- Pushes a 1 g toy dart out of its barrel, driven by a coil spring.
- Datum: the tail of the loaded dart, 3.5 across with a flat end of 2.7; distances run rearward along the barrel. Millimetres.
- Barrel bore: 6.1 across behind a step, 5.24 in front of it. The step lies 13 in front of the datum.
- The plunger's stroke is 18, and it must never leave the barrel.
- A latch's tooth holds the loaded dart by a collar 5 across. The tooth reaches into the narrow bore to 1.85 from its axis. The collar's full width ends 14.8 in front of the datum, and must stay in the narrow bore when the dart is rammed.
- Spring: 5 outside, 4.2 inside, 8.6 long when loaded, solid at about 6. Its rear end bears on a fixed wall 15.7 behind the datum.
- Spring force 4.1 N loaded; energy 0.041 J, of which the dart should get most.
- A child may ram the dart home with 110 N. That must not crush the spring.
- Needed: 100,000 a year.

Whatever the plunger weighs takes energy from the dart, so it is a small solid round piece in acetal, about 160 mm³ or 0.23 g against the dart's 1 g. It is injection moulded; acetal slides well in the bore and takes the blow at the end of each shot.

A head 5.9 across and 2 thick runs in the 6.1 bore and can't pass the step. To give 18 mm of stroke its front must start 18 behind the step, which is 5 behind the dart's tail. A nose 5 long and 3 to 3.3 across bridges that and follows the dart into the narrow bore, past the latch's tooth.

Behind the head a spigot, 3.6 tapering to 3.2, centres the spring. It ends at 14.4, so a rammed dart moves only about 1.3 mm before the spigot meets the wall. The spring is then still 7.4 long, clear of solid, the dart's collar is still 0.5 in front of the step, and 110 N from the tail's flat end on the nose's tip is 110 / 5.73 = 19 MPa.

CAD program (CadQuery, mm):

```python
"""Plunger."""

import cadquery as cq

BREECH_Z = 170
DART_TAIL_Z = 154.5
PLUNGER_NOSE = 5
PLUNGER_HEAD = 2
PLUNGER_D = 5.9
OVERTRAVEL = 1.2  # the spigot ends this far short of the loaded spring's rear end, so that a rammed dart's collar stays in the narrow bore
SHOT_SPRING = dict(wire=0.4, outer=5, active_coils=13, free_length=29, fitted_length=BREECH_Z + 0.1 - DART_TAIL_Z - PLUNGER_NOSE - PLUNGER_HEAD)

head = PLUNGER_NOSE + PLUNGER_HEAD
end = head + SHOT_SPRING["fitted_length"] - OVERTRAVEL
plunger = (
    cq.Workplane("XZ")
    .polyline([(0, 0), (1.5, 0), (1.65, PLUNGER_NOSE), (PLUNGER_D / 2, PLUNGER_NOSE), (PLUNGER_D / 2, head), (1.8, head), (1.6, end), (0, end)])
    .close()
    .revolve(360, (0, 0, 0), (0, 1, 0))
)

result = plunger
```
